- Houses the switch, fuses and stabs of a busway plug-in unit. One per unit, 1,000 a year.
- Datum (mm): x forward from its rear face, y right from its middle, z up.
- Panels 238 x 159.5 close it at z 7.5 and 285. The upper one unscrews, M5 at x/y 36/±109.5, 125/±109.5 and 9.5/±62.
- The cover's foam lands on the open front at x 159.5.
- Rear wall, y/z: stab nose 149 x 28 at 0/181, with screws at −25.4/203 and 25.4/159; switch screws at y −38 and 74, z 65 and 250; earth fingers 7 to 20 either side of 25.4/234, with M5 at z 227 and 241; interlock bolt 8 x 2 at −26/260.7.
- Clamp screws: y −92.5, z 92, 105, 250, 263; y 92.5, z 99, 112, 257, 270.
- Left wall: conduit 1 or 1-1/2 inch at x/z 39.5/53, 1/2 or 1 inch at 101/53; earth bar screws at 141/206 and 141/256.
- Unit weighs 76.5 N. Dust, drips.

Nearly everything hangs on the rear wall, so that wall and both sides are one wrapper, laser cut and folded from 1.5 mm DC01, then powder coated. The weight is small: even on one clamp's two screws, 76.5 N is 38 N each.

Flanges 18 mm wide turn in at top and bottom to take the panels. They are mitred with 0.7 mm between them, and the corners are relieved, so the bends don't run into each other. An M5 thread would have under two turns in this sheet (1.5 / 0.8), so the top flanges and the earth fingers' holes are sized for clinch nuts.

The earth fingers pass through two slots, and the 14 mm of wall left between them carries their feet. Paint is masked off at the earth points.

Each knockout slug hangs on three ties of 1.2 mm and its ring on three of 3.5 mm, so the slug breaks out first and leaves the ring. The cuts are only 0.2 mm wide, which the powder largely closes against dust.

CAD program (CadQuery, mm):

```python
"""Box."""

import cadquery as cq

SKIN = 1.5
FLANGE = 18
SIDE, FRONT, BOTTOM, TOP = 119, 159.5, 7.5, 285  # outer faces and edges of the box
THIN = 2
KNOCKOUT_Z, KNOCKOUT_SLIT, KNOCKOUT_START = 53, 0.2, 1.1
KNOCKOUT_TIES = (3.5, 1.2)  # width of each of the three ties of a ring, and of a slug
KNOCKOUTS = [(39.5, 50, 34.9), (101, 34.9, 22.2)]  # x, ring, slug: for conduit of 1-1/2 or 1 inch, and of 1 or 1/2 inch
SIDE_SCREWS = [(x, y) for x in (36, 125) for y in (-109.5, 109.5)]
REAR_SCREWS = [(9.5, y) for y in (-62, 62)]
EARTH_BAR, EARTH_BAR_PITCH = (141, 231), 50  # x, z of its middle on the knockout wall, and its two screws
CLEAR_M5 = 5.5
CLINCH_M5 = 6.4
DUCT_Z = 181
CLAMP_PITCH = 158
CLAMP_Y = 107.5
FOOT_SCREWS = [(15, z) for z in (-10, 3)]  # y, z on the bracket's foot
STAB_Y = (-50.8, 0, 50.8)
FINGER_W = 16
FOOT_HOLE = 7
NOSE_L, NOSE_W, BRIDGE_W, CELL_L, BLOCK_SCREWS = 149, 28, 14, 40, [(-25.4, 22), (25.4, -22)]
EARTH_STAB = (STAB_Y[-1] / 2, 234)  # y, z: the duct's earth bar runs midway between L1 and L2, 19 from each
EARTH_SCREWS = [(EARTH_STAB[0], EARTH_STAB[1] + z) for z in (-FOOT_HOLE, FOOT_HOLE)]
POLE_Z = 140
LEG_Y = (-38, 74)
LEG_Z = (-75, 110)
BASE_SCREWS = [(y, z) for y in LEG_Y for z in LEG_Z]
TOGGLE_Z = 248
LEVER_GAP = 19
GAP = 0.2
BOLT_W = 8
BOLT_SLOT = (SKIN / 2, -26)
LINK_Z = TOGGLE_Z + LEVER_GAP / 2 + THIN + GAP


def channel(work, t, gap, start, end):
    """A U that opens from its web's outer face at start toward end, with gap between its legs."""
    s, y = (t if end > start else -t), gap / 2
    return (
        work.moveTo(end, -y - t)
        .lineTo(start + 2 * s, -y - t)
        .tangentArcPoint((start, -y + t), relative=False)
        .lineTo(start, y - t)
        .tangentArcPoint((start + 2 * s, y + t), relative=False)
        .lineTo(end, y + t)
        .lineTo(end, y)
        .lineTo(start + 2 * s, y)
        .tangentArcPoint((start + s, y - t), relative=False)
        .lineTo(start + s, -y + t)
        .tangentArcPoint((start + 2 * s, -y), relative=False)
        .lineTo(end, -y)
        .close()
    )


# y, z of the clamps' foot screws; the clamps on the +y side are turned half round about the duct
FOOT_PLACES = [
    (turn * (y - CLAMP_Y), DUCT_Z + turn * (s * CLAMP_PITCH / 2 + z))
    for s in (1, -1) for turn in (1, -1) for y, z in FOOT_SCREWS
]

mid, half, corner, mitre = (TOP + BOTTOM) / 2, (TOP - BOTTOM) / 2, 2 * SKIN, FLANGE - 2 * SKIN
box = channel(
    cq.Workplane("XY", origin=(0, 0, mid)), SKIN, 2 * (SIDE - SKIN), 0, FRONT
).extrude(half - corner, both=True)

# Mitred flanges for the top and bottom panels
for s in (-1, 1):
    box = box.union(
        channel(
            cq.Workplane("YZ", origin=(corner + 0.5, 0, mid)),
            SKIN, 2 * (half - SKIN), s * SIDE, s * (SIDE - FLANGE),
        ).extrude(FRONT - corner - 0.5)
    )
box = box.union(
    channel(
        cq.Workplane("XZ", origin=(0, 0, mid)), SKIN, 2 * (half - SKIN), 0, FLANGE
    ).extrude(SIDE - corner - 0.5, both=True)
)
x, y = corner, SIDE - corner
for z in (BOTTOM, TOP - SKIN):
    slit = (
        cq.Workplane("XY", origin=(0, 0, z))
        .polyline([(x, y - 0.5), (x + mitre, y - 0.5 - mitre), (x + 0.5 + mitre, y - mitre), (x + 0.5, y)])
        .close()
        .extrude(SKIN)
    )
    box = box.cut(slit).cut(slit.mirror("XZ"))
box = (
    box.copyWorkplane(cq.Workplane("XY", origin=(0, 0, TOP)))
    .pushPoints(SIDE_SCREWS + REAR_SCREWS)
    .hole(CLINCH_M5, SKIN)
)

# Rear wall
finger_pitch = (CELL_L + BRIDGE_W) / 2
box = (
    box.copyWorkplane(cq.Workplane("YZ"))
    .pushPoints([(0, DUCT_Z)])
    .rect(NOSE_L + 1, NOSE_W + 1)
    .cutBlind(SKIN)
    .pushPoints([(BOLT_SLOT[1], LINK_Z + THIN / 2)])
    .rect(BOLT_W + 1.2, 2.5)
    .cutBlind(SKIN)
    # The two slots through which a stab's fingers go out
    .pushPoints([(EARTH_STAB[0] + s * finger_pitch / 2, EARTH_STAB[1]) for s in (-1, 1)])
    .rect((CELL_L - BRIDGE_W) / 2, FINGER_W + 0.6)
    .cutBlind(SKIN)
    .pushPoints(EARTH_SCREWS)
    .circle(CLINCH_M5 / 2)
    .cutBlind(SKIN)
    .pushPoints(
        [(y, DUCT_Z + z) for y, z in BLOCK_SCREWS]
        + [(y, POLE_Z + z) for y, z in BASE_SCREWS]
        + FOOT_PLACES
    )
    .circle(CLEAR_M5 / 2)
    .cutBlind(SKIN)
)

# Knockouts: ring and slug hang on ties between fine cuts that the powder fills, and are not pressed in
for x, *sizes in KNOCKOUTS:
    for d, tie, turn in zip(sizes, KNOCKOUT_TIES, (90, 30)):
        wall_face = cq.Workplane("XZ", origin=(x, -SIDE, KNOCKOUT_Z))
        places = wall_face.polarArray((d - KNOCKOUT_SLIT) / 2, turn, 360, 3)
        ties = places.rect(2, -(tie + KNOCKOUT_START / 2), centered=(True, False)).extrude(-SKIN)
        starts = (
            cq.Workplane("XZ", origin=(x, -SIDE, KNOCKOUT_Z))
            .polarArray((d - KNOCKOUT_SLIT) / 2, turn, 360, 3)
            .circle(KNOCKOUT_START / 2)  # where the cut starts
            .extrude(-SKIN)
        )
        slits = (
            cq.Workplane("XZ", origin=(x, -SIDE, KNOCKOUT_Z))
            .circle(d / 2)
            .circle(d / 2 - KNOCKOUT_SLIT)
            .extrude(-SKIN)
            .cut(ties)
            .union(starts)
        )
        box = box.cut(slits)
box = (
    box.copyWorkplane(cq.Workplane("XZ", origin=(0, -SIDE, 0)))
    .pushPoints([(EARTH_BAR[0], EARTH_BAR[1] + s * EARTH_BAR_PITCH / 2) for s in (-1, 1)])
    .hole(CLEAR_M5, SKIN)
)

result = box
```
